Each arm of a quadcopter is a carbon tube, 18 mm outside and 16 inside, and this part joins its inner end to two decks 25 mm apart, with the tube's axis midway between them. Measured inward from the part's outer end, an M4 bolt inside a hollow dowel of 6 x 24 mm crosses decks and tube upright at 8 mm, and a clamp 8 mm wide with a 21 mm bore grips at 40 mm; three motor leads of 3 mm leave through the inner end. The motor lifts with up to 32 N, 335 mm beyond the outer end, and must stand upright within a third of a degree; 120 are needed a year.

Full thrust bends the joint with 32 N x 343 mm = 11 N m at the bolt. Aluminium 6061-T6 carries that at about 12 MPa across the dowel hole, even without help from the tube. The part is round but for two flats, so it is turned from both ends and then milled.

The body is 26 mm across and 46 long. Two flats bring it to 25 mm, so it lies on both decks and can't roll. A clamp round 26 mm wouldn't fit between the decks, so the last 10 mm are turned down to 21.

The bore is 18.2 mm, which leaves 0.1 mm a side for glue. It ends at a 1 mm lip that stops the tube, and the lip's 15 mm mouth lets the leads through.

The dowel hole is reamed square to the flats with 0.03 mm of play. It sets the tube's angle while the glue is wet, to 0.03/18 in the tube + 0.03/24 in the sleeve = 0.0029 rad, or 0.17 degrees. A pin at the tube's motor end adds as much again, which makes the third of a degree that the motor is allowed.

The part in OpenSCAD (millimetres):

```openscad
// Root sleeve. Along x, from its outer end. Its flats lie on the decks and keep the motor upright.

$fn = 96;

DECK_GAP = 25;
DOWEL_D = 6;
PIN_PLAY = 0.03;  // of this dowel, and of a pin at the tube's motor end, in their reamed holes: together they keep the motor upright within a third of a degree
SLEEVE_D = 26;
SLEEVE_L = 46;
SLEEVE_BORE = 18.2;
SLEEVE_LIP = 1;
SLEEVE_MOUTH = 15;
SPIGOT_D = 21;
SPIGOT_FROM = 36;
CROSS_BOLT = 8;
EDGE = 0.4;  // broken edges and lead-ins
eps = 0.01;

outer = SLEEVE_D / 2;
spigot = SPIGOT_D / 2;
bore = SLEEVE_BORE / 2;
mouth = SLEEVE_MOUTH / 2;
stop = SLEEVE_L - SLEEVE_LIP;

// The turned sleeve, along x; its profile's points are [radius, x]
module turned() {
    rotate([0, 90, 0])
        rotate_extrude()
            polygon([
                [bore + EDGE, 0], [bore, EDGE], [bore, stop], [mouth, stop],
                [mouth, SLEEVE_L - EDGE], [mouth + EDGE, SLEEVE_L],
                [spigot - EDGE, SLEEVE_L], [spigot, SLEEVE_L - EDGE],
                [spigot, SPIGOT_FROM], [outer - EDGE, SPIGOT_FROM],
                [outer, SPIGOT_FROM - EDGE], [outer, EDGE], [outer - EDGE, 0]
            ]);
}

module sleeve() {
    difference() {
        intersection() {
            turned();
            translate([-eps, -SLEEVE_D, -DECK_GAP / 2])
                cube([SLEEVE_L + 2 * eps, 2 * SLEEVE_D, DECK_GAP]);
        }
        translate([CROSS_BOLT, 0, 0])
            cylinder(d = DOWEL_D + PIN_PLAY, h = 2 * SLEEVE_D, center = true);
    }
}

sleeve();
```
